Two horizontal filter housings in a coolant cabinet are held by pipe clips from above. The clips need a support across the cabinet.

- Each filter weighs about 20 kg with its coolant. They hang 60 and 300 mm to the right of the cabinet's middle.
- Each clip ends at the top in an M8 socket, 20 mm deep. The sockets' ends must meet the support's underside, level with the top face of the side rails' lower flanges.
- The side rails are channels that face inward: 46 mm between flanges, 896 mm between webs.
- The bolts are put in from above, after the pipework is in place.
- Annual quantity: 300. Occasional splashes of glycol and water.

Clips below and bolts from above call for a flat web at the bottom and an open top. I use a channel with its legs up, so a spanner can come straight down to each bolt.

The section is 60 × 45 mm in 3 mm mild steel, laser cut, folded, welded in and powder coated against splashes. The web rests on the side rails' lower flanges, which puts it at the level the clips need. A height of 46 mm would have no play in the 46 mm between the flanges, and a fold that is a few tenths out would jam it. The legs are therefore 1 mm shorter, which leaves 1 mm under the upper flanges. The length of 892 mm leaves 2 mm at each end.

Two loads of 200 N, both right of the middle, give at most 60 N·m, under the inner filter. That is about 20 MPa in the edges of the legs, so the rail is stiff rather than highly stressed.

There are only two holes, 9 mm for M8, at 60 and 300 mm. An M8 × 16 bolt passes the 3 mm web and leaves 13 mm in the socket.

The model, in CadQuery:

```python
"""Filter rail. z runs to the right from the cabinet's middle, and -y is up."""

import cadquery as cq

WIDTH = 900
SHEET = 2
HEAVY = 3
RAIL = 50
PLAY = 1  # in height, between the side rails' flanges
BEARER_W, BEARER_H, BEARER_L = 60, RAIL - 2 * SHEET - PLAY, WIDTH - 4 * SHEET
M8_HOLE = 9
RISER_X = 300
PUMP_X = (60, RISER_X)


def channel(w, h, t, length, radius=1):
    """The back of its web lies on y = 0, and its legs point to -y."""
    outer = (
        cq.Workplane("XY", origin=(0, -h / 2, 0))
        .box(w, h, length)
        .edges("|Z and >Y")
        .fillet((radius + 1) * t)
    )
    inner = (
        cq.Workplane("XY", origin=(0, -(h + t) / 2, 0))
        .box(w - 2 * t, h - t, length)
        .edges("|Z and >Y")
        .fillet(radius * t)
    )
    return outer.cut(inner)


w = BEARER_W
h = BEARER_H
t = HEAVY
length = BEARER_L
d = M8_HOLE
spots = PUMP_X
radius = 1

result = (
    channel(w, h, t, length, radius)
    .copyWorkplane(cq.Workplane("ZX"))
    .pushPoints([(z, 0) for z in spots])
    .hole(d)
)
```
